- Holds a 24 mm bundle of welding cables and hoses out beside a robot arm, so that it passes the shoulder as the arm moves.
- It is carried by a tray with two upright sides of 3 mm sheet, their outer faces 144 mm apart. Each has a 12.4 mm hole, in line.
- Datum: the near hole's centre, on that side's outer face.
- The bundle hangs in a bought clamp with an M12 thread, 14 mm deep, open at the top. The point 13 mm down the thread belongs 223 mm behind the datum, 140 mm outboard and 21 mm below.
- The shoulder reaches 80 mm outboard of the datum.
- Load: about 100 N in any direction when the bundle jerks.
- Spatter and dust. 600 a year.

One 12 mm round bar does everything: it fits the tray's holes and the clamp's thread, so nothing is welded on. It runs straight through both sides of the tray, which stops it tipping, and nuts hold it at the far side. Only their grip keeps the round bar from turning: the clamp is 224 mm off its axis, so 100 N turns it with 22 N m. Plain nuts can't be trusted with that once the tray's paint settles under them. So they are serrated M12 flange nuts, one on each face of the far side, set with high-strength threadlocker and tightened to 40 N m. That draws them together with about 16.7 kN. At a friction of 0.15 their threads alone then hold the bar against 31 N m, and their flanges hold on the sheet against 45 N m. Their teeth bite through the paint, and the threadlocker still holds the bar in the nuts if some of the pull is lost. The nuts are 12 mm high, and the bar stands 3 mm out of the outer one. The model shows only the bar, without any nuts.

Outside the tray it bends back, outward and upward, then turns down again so that its end enters the clamp from above. The end lies 60 mm further out than the shoulder, which leaves room for the bundle. Both bends have a 30 mm radius, and the last straight is about 94 mm long, enough for the thread.

The bar is bent hardest where it leaves the tray. With the clamp 264 mm away, 100 N makes 26 N m, or about 156 MPa in a 12 mm bar. The weak place is the thread at the far nuts, which takes the 22 N m in torsion: on its 9.85 mm core that is 119 MPa of shear. The pull of the tightened nuts adds 219 MPa of tension there, and the two together are equivalent to about 301 MPa in tension. S355 keeps a factor of 1.2 against yield. The bar is bent from about 610 mm of rod, threaded at both ends, and zinc-plated.

CAD program (build123d, mm):

```python
"""Hanger rod.

x runs back, -y outboard and z up. The datum, the near hole's centre on the outer face, is at (135, -86, -41).
"""

from build123d import *

HANGER_D = 12
HANGER_R = 30
HANGER_PATH = [(135, 73, -41), (135, -115, -41), (419, -235, 91), (358, -226, -62)]  # it stands 3 mm out of the outer flange nut, and leans out to pass the shoulder
corners = HANGER_PATH
radius = HANGER_R
d = HANGER_D
bore = 0

with BuildPart() as rod:
    with BuildLine() as path:
        FilletPolyline(*corners, radius=radius)
    with BuildSketch(Plane(corners[0], z_dir=Vector(corners[1]) - Vector(corners[0]))):
        Circle(d / 2)
        if bore:
            Circle(bore / 2, mode=Mode.SUBTRACT)
    sweep(path=path.wire())

result = rod.part
```
